The last joint of a small welding robot ends in a reducer output 50 mm across, and tools have to bolt to it by ISO 9409-1-40-4-M6: a 50 mm rim, a 25 mm recess, four M6 and a 6 mm dowel hole on a 40 circle. The tool face lies 16 in front of the output's end. The output has eight M3 threads on a 34 circle, the first 22.5 degrees from an M6, and a 3 mm dowel hole at 135 degrees; its stationary case begins 2 behind its end. The gauge that sets the joint to zero needs a 3 mm hole, 3 deep, in the flange's edge, 12 behind the tool face and at 90 degrees from that same M6. Peak torque is 34 N m with 6 kg of tool. Tools are changed often, in spatter and dust, and 400 flanges are needed yearly.

Frequent tool changes wear threads and can loosen a pressed-in dowel, so the flange is C45 rather than aluminium, turned, then drilled, tapped and reamed, and zinc plated.

The tool side follows the standard, with the M6 threads 10 deep. Behind the 50 mm rim the disc grows to 58, and a lip 1.5 long reaches back over the reducer's output to centre the flange. It stays 0.5 off the stationary case.

The eight M3 screws go in from the tool face, so their heads have to hide under the tool: the counterbores are 6 deep. Set halfway between the standard's holes, they leave 1.7 mm of metal to the M6 threads and the dowel. M3 x 16 screws pass 10 mm of flange and hold 6 in the output. At 34 N m each carries 34 / 0.017 / 8 = 250 N.

CAD program (FreeCAD, mm):

```python
"""Tool flange.

The origin is the middle of the tool face, with Z out toward the tool, so the reducer's output ends at Z = -16.
Names that end in _X are distances from the wrist's centre, which lies 100 behind the tool face."""

import math
import FreeCAD as App
import Part
from FreeCAD import Vector

Y, Z = Vector(0, 1, 0), Vector(0, 0, 1)
SLIP = 0.04  # off a spigot, for a located sliding fit
PITCH = {3: 0.5, 4: 0.7, 5: 0.8, 6: 1, 8: 1.25, 10: 1.5}
CLEAR = {3: 3.4, 4: 4.5, 5: 5.5, 6: 6.6, 8: 9, 10: 11}
COUNTERBORE = {3: 6.2, 4: 8, 5: 10, 6: 11, 8: 15, 10: 18}


class Holes:
    """A pattern of holes in a face, whose normal points out of the metal."""

    def __init__(self, face, spots, d, depth, kind="through", sink=0, sink_d=0, proud=0):
        self.face = face
        self.spots = spots
        self.d = d
        self.depth = depth
        self.kind = kind  # through, blind, tap, tap through, ream, ream blind (to its floor), ream through
        self.sink = sink  # depth of a counterbore
        self.sink_d = sink_d
        self.proud = proud  # how far cast metal stands above the face

    @property
    def pitch(self):
        return PITCH[self.d]

    @property
    def places(self):
        return [self.face * App.Placement(Vector(u, v, 0), App.Rotation()) for u, v in self.spots]


def face(at, out):
    return App.Placement(Vector(*at), App.Rotation(Z, out))


def polar(radius, angle):
    return radius * math.cos(math.radians(angle)), radius * math.sin(math.radians(angle))


def ring(circle, count, start=0):
    return [polar(circle / 2, start + 360 * k / count) for k in range(count)]


MIDDLE = [(0, 0)]


def zero_hole(plane):
    """One lies on each side of every joint; the mastering gauge's two pins enter them when the axis is at zero."""
    return Holes(plane, MIDDLE, 3, 3, "ream blind", proud=1)


FLANGE_X = 100
WAVE_FLANGE = 4
WAVE_OUT_D = 50
WAVE_OUT = 24
WAVE_OUT_CIRCLE = 34
WAVE_OUT_SPOTS, WAVE_DOWEL_SPOT = ring(WAVE_OUT_CIRCLE, 8, 22.5), ring(WAVE_OUT_CIRCLE, 1, 135)
WRIST_NOSE_X = 56
J6_OUT_X = WRIST_NOSE_X + WAVE_FLANGE + WAVE_OUT
ISO_RIM, ISO_RECESS, ISO_CIRCLE, ISO_STEP, ISO_RECESS_DEEP, FLANGE_DISC = 50, 25, 40, 8, 6, 58  # ISO 9409-1-40-4-M6
FLANGE_FACE = face((0, 0, 0), Z)
TOOL_SCREWS = Holes(FLANGE_FACE, ring(ISO_CIRCLE, 4), 6, 10, "tap")
TOOL_DOWEL = Holes(FLANGE_FACE, [polar(ISO_CIRCLE / 2, 45)], 6, 8, "ream")
FLANGE_HOLES = Holes(FLANGE_FACE, WAVE_OUT_SPOTS, CLEAR[3], FLANGE_X - J6_OUT_X, sink=6, sink_d=COUNTERBORE[3])
FLANGE_DOWEL = Holes(FLANGE_FACE, WAVE_DOWEL_SPOT, 3, FLANGE_HOLES.depth, "ream through")
FLANGE_ZERO = zero_hole(face((0, FLANGE_DISC / 2, -ISO_STEP - 4), Y))


def broken(profile):
    """A turned outline (r, z) in which (r, z, c) is a corner with a chamfer."""
    points = []
    for k, (r, z, *chamfer_size) in enumerate(profile):
        for other in (profile[k - 1], profile[(k + 1) % len(profile)]) if chamfer_size else ():
            step = (Vector(other[0], other[1], 0) - Vector(r, z, 0)).normalize() * chamfer_size[0]
            points.append((r + step.x, z + step.y))
        if not chamfer_size:
            points.append((r, z))
    return points


def half_section(profile):
    points = [Vector(r, 0, z) for r, z in broken(profile)]
    return Part.Face(Part.makePolygon(points + points[:1]))


def turned(profile):
    return Part.makeSolid(half_section(profile).revolve(Vector(0, 0, 0), Z, 360).Shells[0])


def drilled_depth(holes):
    """How deep the drill's full diameter goes."""
    if holes.kind == "tap":
        return holes.depth + 2 * holes.pitch
    return holes.depth + {"ream": 1, "blind": 0, "ream blind": 0}.get(holes.kind, 0.5)


def drill_size(holes):
    if "tap" in holes.kind:
        return round(holes.d - holes.pitch + 0.01, 1)
    return holes.d - (0.1 if holes.d < 5 else 0.2 if holes.d < 13 else 0.5) if "ream" in holes.kind else holes.d


def drill(piece, *patterns):
    """Cuts patterns of holes in the piece."""
    tools = []
    for holes in patterns:
        r, core, top = holes.d / 2, drill_size(holes) / 2, holes.proud
        mouth = [(holes.sink_d / 2, top), (holes.sink_d / 2, -holes.sink), (r, -holes.sink)] if holes.sink else [(r, top)]
        if "through" in holes.kind:
            end = [(r, -drilled_depth(holes)), (0, -drilled_depth(holes))]
        else:
            point_angle = 118 if "blind" in holes.kind else 140
            end = [(r, -holes.depth), (core, -holes.depth), (core, -drilled_depth(holes)),
                   (0, -drilled_depth(holes) - core / math.tan(math.radians(point_angle / 2)))]
        tool = turned(list(dict.fromkeys([(0, top), *mouth, *end])))
        tools += [tool.transformed(place.toMatrix()) for place in holes.places]
    return piece.cut(tools)


FLANGE_SEAT = J6_OUT_X - FLANGE_X
TOOL_FLANGE = [(WAVE_OUT_D / 2, FLANGE_SEAT - 1.5, 0.3), (FLANGE_DISC / 2, FLANGE_SEAT - 1.5, 0.5), (FLANGE_DISC / 2, -ISO_STEP, 0.5), ((ISO_RIM - SLIP) / 2, -ISO_STEP), ((ISO_RIM - SLIP) / 2, 0, 0.5), (ISO_RECESS / 2, 0, 0.5),
               (ISO_RECESS / 2, -ISO_RECESS_DEEP), (8, -ISO_RECESS_DEEP), (8, FLANGE_SEAT), (WAVE_OUT_D / 2, FLANGE_SEAT)]

flange = turned(TOOL_FLANGE)
flange = drill(flange, FLANGE_HOLES, FLANGE_DOWEL, TOOL_SCREWS, TOOL_DOWEL, FLANGE_ZERO)

result = flange
Part.show(result)
```
